Background: a rover's forearm is built from two side frames. In each, one long member joins the plate at the elbow to the plate at the wrist.

From the elbow's axis, with x along the forearm:

- The elbow plate reaches to x = 86, the wrist plate starts at x = 384. Both are 3 mm aluminium, and the member lies against their inner faces.
- Those inner faces are 74.8 mm apart from side to side.
- The wrist's moving parts need the space beyond x = 430.
- Bending load: 25 N m on each member, up and down, with 5 kg in the hand.
- It is carried at the end of the arm, so every gram counts.
- Dust and rain; four a year.

A closed tube is the lightest plain answer to bending with some twist. I use 20 x 15 x 2 mm box tube, standing on its narrow side. Its section modulus is 625 mm³, so 25 N m gives 40 MPa. That stays low even next to the welds, where 6061 loses much of its strength.

The length is 370 mm, from x = 50 to 420. This gives 36 mm of overlap on each plate for a weld along the tube, and stops 10 mm short of the wrist's space.

The tube has no holes. Sawing is the only work before welding, and nothing weakens the middle of the span.

The model, in CadQuery:

```python
"""Forearm rail. Here z runs along the forearm, from the tube's elbow end at the brief's x = 50; x is up and y is across."""

import cadquery as cq

TUBE_WALL = 2
BAR_W = 15
FORE_RAIL_H = 20
FORE_RAIL_FROM = 50
FORE_RAIL_TO = 420


def box_tube(w, h, wall, length, r=1):
    """A sawn tube along z."""
    return (
        cq.Workplane("XY")
        .box(w, h, length, centered=(True, True, False))
        .edges("|Z")
        .fillet(r)
        .faces(">Z")
        .workplane(origin=(0, 0, length))
        .rect(w - 2 * wall, h - 2 * wall)
        .cutThruAll()
    )


result = box_tube(FORE_RAIL_H, BAR_W, TUBE_WALL, FORE_RAIL_TO - FORE_RAIL_FROM)
```
